Inside a robotic mower's dry housing, a 300 g battery pack must be held up against stops in the roof. Datum: middle of the pack's underside; x aft, z up, mm.

- Pack: 26 (x) × 105 (y) × 72 high. A foam pad 12×60, 3 thick and squeezed to 2, lies under it.
- Roof posts end at z=50, at x=−30, y=±6, with pilot holes for Ø3.9 screws driven from below.
- An upright sensor board, 1.6 thick, stands on the centre plane with its aft edge at x=−43 and its foot at z=−2. Its lower aft corner must be steadied sideways.
- Motors begin at x=24.
- The pack must not slide aft.
- Parcel shock: 20 g, downwards.
- Volume: 100,000 a year.

The posts end 50 mm above the pack's underside, in the gap between sensor board and pack. I bridge that height with a deep, hollow pocket that rises to the posts and takes both screws through its top. A driver reaches them from below, inside the pocket.

From its foot a 2.4 mm plate runs under the pack, with a cross arm 84 mm long and 18 mm wide beneath the foam. At 20 g the pack pushes with 0.3 × 196 = 59 N, 17.5 mm from the pocket's wall. Over the plate's 40 mm width that is 59 × 17.5 / 38.4 = 27 MPa. ABS, which yields at about 45 MPa, carries that in a smooth section, but without much reserve. The upper corner between plate and pocket wall lies on the side in tension: left sharp, it would about double the stress, to 54 MPa, and the plate could crack there. So this corner has a 1.5 mm radius, which brings the peak down to about 34 MPa.

An upright rib behind the pack stops it sliding aft. Two prongs, 2.4 mm apart at their tips, steady the sensor board.

All of it draws in one direction, so the mould needs no slides.

The model, in build123d:

```python
"""Battery bracket. A cross under the battery; its deep pocket is screwed to the roof, and its fork takes the sensor board.

The brief's datum, the middle of the pack's underside, lies at (-45, 0, 90) here; BATTERY_Z is the plate's upper face, 2 lower.
"""

import math
from build123d import *

CLEAR_39 = 4.4
BATTERY_X, BATTERY_Z, BATTERY = -45, 88, (26, 105, 72)
BRACKET_X, BRACKET_TOP, BRACKET_WALL, BRACKET_SCREW_Y = -75, 140, 2.4, 6
SENSOR_X, SENSOR_SIZE = -122, (34, 55)


def both(places):
    """Each place, and its mirror image on the other side of the mower."""
    return [(p[0], side * p[1], *p[2:]) for p in places for side in (1, -1)]


def post(x, y, root, tip, d, draft=0.0):
    """A round post or hole that is d across at its tip and widens to its root."""
    plane, height = Plane((x, y, root), z_dir=(0, 0, tip - root)), abs(tip - root)
    return Solid.make_cone(d / 2 + height * math.tan(math.radians(draft)), d / 2, height, plane) if draft else Solid.make_cylinder(d / 2, height, plane)


def rib(x0, x1, y0, y1, root, tip, draft=0.0):
    """A rib or slot of that plan at its tip, which thickens to its root."""
    more = abs(tip - root) * math.tan(math.radians(draft))
    (x0, x1), (y0, y1) = sorted((x0, x1)), sorted((y0, y1))
    low, high = [[(x0 - m, y0 - m, z), (x1 + m, y0 - m, z), (x1 + m, y1 + m, z), (x0 - m, y1 + m, z)] for z, m in ((root, more), (tip, 0))]
    sides = [[low[k - 1], low[k], high[k], high[k - 1]] for k in range(4)]
    return Solid(Shell([Face(Wire.make_polygon(corners)) for corners in (low, high, *sides)]))


def bracket_cup(inset):
    return rib(BRACKET_X - 11.6 + inset, BRACKET_X + 11.6 - inset, -14 + inset, 14 - inset, BATTERY_Z - BRACKET_WALL - inset, BRACKET_TOP - inset, 1)


rear, board_end = BATTERY_X + BATTERY[0] / 2 + 0.3, SENSOR_X + SENSOR_SIZE[0]
with BuildPart() as bracket:
    with BuildSketch(Plane.XY.offset(BATTERY_Z)) as plate:
        with Locations(((rear + 3 + board_end - 2) / 2, 0)):
            RectangleRounded(rear + 3 - board_end + 2, 40, 3)
        with Locations((BATTERY_X, 0)):
            SlotOverall(84, 18, rotation=90)
        with Locations((board_end - 6, 0)):
            RectangleRounded(18, 12, 2)
    extrude(amount=-BRACKET_WALL)
    add([bracket_cup(0), rib(rear + 0.2, rear + 2.2, -14, 14, BATTERY_Z - 1, BATTERY_Z + 10, 1)])
    # a radius where the pack's weight bends the plate down from the pocket's wall
    fillet(bracket.edges().sort_by_distance((BRACKET_X + 12.5, 0, BATTERY_Z))[0], 1.5)
    add([rib(board_end - 6, board_end + 2, side * 1.2, side * 2.8, BATTERY_Z - 1, BATTERY_Z + 14, 0.6) for side in (1, -1)])
    add(bracket_cup(BRACKET_WALL), mode=Mode.SUBTRACT)
    add([post(x, y, BRACKET_TOP - 4, BRACKET_TOP + 1, CLEAR_39) for x, y in both([(BRACKET_X, BRACKET_SCREW_Y)])], mode=Mode.SUBTRACT)

result = bracket.part
```
